The engine cover of a dummy racing car is made as a left and a right ABS shell, 5 mm thick. They need a common piece between them along the top, which also forms the car's upright fin.

Datum: the wall behind the seat; x rearward, z up from the deck.

- The shells' top edges run at about z = 990 at x = 0, 950 at 305, 680 at 625, 465 at 915 and 355 at 1255.
- From x = 1448 the same joint closes on a 10 mm steel blade.
- A dummy camera stands on the fin at x = 93. Its tongue is 79.6 mm long and 9.8 mm thick, with its foot at z = 960.
- The fin should rise 100 to 150 mm above the shells at its highest.
- Somebody may push it sideways with 100 N.
- Painted with the body; 12 a year.

The joint ends on a 10 mm blade, so a 10 mm sheet keeps the gap between the shells constant from end to end. ABS is also what the shells are made of, so one adhesive and one paint suit all three. The flat outline is cut on a router, which needs no mould; a laser would melt and char ABS of this thickness, and the fumes are poisonous.

The piece runs from the seat wall to x = 1445, 3 mm short of the blade. Its lower edge lies roughly 40 to 85 mm below the shells' top line, so both edges have a face to bond to even if a shell is trimmed a little low.

Above the shells it rises to about 125 mm. A 100 N push at that height, carried by 100 mm of length, bends it at 100 × 125 / 1667 = 7.5 MPa, which is low for ABS.

A notch 80 mm long, cut down to z = 960, takes the camera's tongue. The router leaves its own radius in the notch's two lower corners; they are filed square, so that the tongue goes right down.

The part in FreeCAD (millimetres):

```python
"""Spine. Lies between the halves of the engine cover, and stands out as the fin.

Drawn flat: y is the height above the deck, and x points forward, with the seat wall at x = -335.
"""

import math

import FreeCAD as App
import Part
from FreeCAD import Vector

HOOP_X = -335
SPINE_T = 10
FIN = ((-1780, 328), (-1590, 358), (-1490, 382), (-1425, 406), (-1436, 455, 6), (-1158, 650), (-742, 950, 120), (-482, 984), (HOOP_X, 998))
CAMERA_X = -428


def outline(corners):
    """A face through corners (x, y) or (x, y, radius)."""
    points = [Vector(c[0], c[1], 0) for c in corners]
    arcs = []
    ends = []  # where the outline enters and leaves each corner
    for i, (p, (x, y, *radius)) in enumerate(zip(points, corners)):
        if not radius:
            arcs.append(None)
            ends.append((p, p))
            continue
        r = radius[0]
        back = (points[i - 1] - p).normalize()
        ahead = (points[(i + 1) % len(points)] - p).normalize()
        half = back.getAngle(ahead) / 2
        start = p + back * (r / math.tan(half))
        end = p + ahead * (r / math.tan(half))
        middle = p + (back + ahead).normalize() * (r / math.sin(half) - r)
        arcs.append(Part.Arc(start, middle, end).toShape())
        ends.append((start, end))

    edges = []
    for i, arc in enumerate(arcs):
        if arc:
            edges.append(arc)
        edges.append(Part.LineSegment(ends[i][1], ends[(i + 1) % len(ends)][0]).toShape())
    return Part.Face(Part.Wire(edges))


def plate(corners, thickness):
    return outline(corners).extrude(Vector(0, 0, thickness))


def fin_top(x):
    (x0, z0), (x1, z1) = FIN[-2:]
    return z0 + (x - x0) * (z1 - z0) / (x1 - x0)


under = [(HOOP_X, 930), (-640, 890, 100), (-960, 620), (-1250, 415, 200), (-1590, 312), (FIN[0][0], 288)]
notch = [(CAMERA_X - 40, fin_top(CAMERA_X - 40)), (CAMERA_X - 40, 960), (CAMERA_X + 40, 960), (CAMERA_X + 40, fin_top(CAMERA_X + 40))]

result = plate([*FIN[:-1], *notch, FIN[-1], *under], SPINE_T)
Part.show(result)
```
